An instrument's front needs a clear cover over its touch display and the dark backing around it, so that spilt liquid finds no joint near the screen. Measured up from the lower edge of the surrounding frame, the frame's recess is 193.4 mm wide and runs from 2.3 to 244.7 mm, with 13.7 mm corners; a light ring, 101 mm square with 23 mm corners, stands through the cover at 65.7 mm, and the screen, 154 x 92 mm, is centred at 179.5 mm. Gloved fingers tap it with about 1 N and must register through no more than 1.5 mm; it is wiped daily with 70% ethanol, and 100 are needed a year.

Any joint at the screen's edge would let liquid in, so one pane runs unbroken over screen and backing. Its only opening is the one for the light ring.

That opening leaves a strip just 12.5 mm wide along the bottom edge. In thin glass, such a strip and the opening's inside corners would be where cracks start. Polycarbonate takes the knocks, but it scratches and ethanol can attack it, so it gets a hard coat.

The pane is routed from 1 mm sheet, within the 1.5 mm that the touch screen allows. It measures 193 x 242 mm, which leaves 0.2 mm to the frame all round. The opening is 101.4 mm square, 0.2 mm clear of the ring on each side. Its 23.2 mm corners follow the ring and are easy for a router bit.

The part in OpenSCAD (millimetres):

```openscad
// Face glass.

$fn = 96;

eps = 0.01;

gap = 0.4;
bezel = [198, 247];
bezel_r = 16;
bezel_rim = 2.5;
ring_v = 65.7;
ring = 101;
ring_r = 23;
glass_t = 1;

module rounded_rectangle(size, r) {
    offset(r = r)
        square([size[0] - 2 * r, size[1] - 2 * r], center = true);
}

module panel_outline(inset) {
    translate([0, bezel[1] / 2])
        rounded_rectangle([bezel[0] - 2 * inset, bezel[1] - 2 * inset], bezel_r - inset);
}

module ring_outline() {
    translate([0, ring_v])
        rounded_rectangle([ring + gap, ring + gap], ring_r + gap / 2);
}

difference() {
    translate([0, 0, -glass_t])
        linear_extrude(height = glass_t)
            panel_outline(bezel_rim);
    translate([0, 0, -glass_t - eps])
        linear_extrude(height = glass_t + 2 * eps)
            ring_outline();
}
```
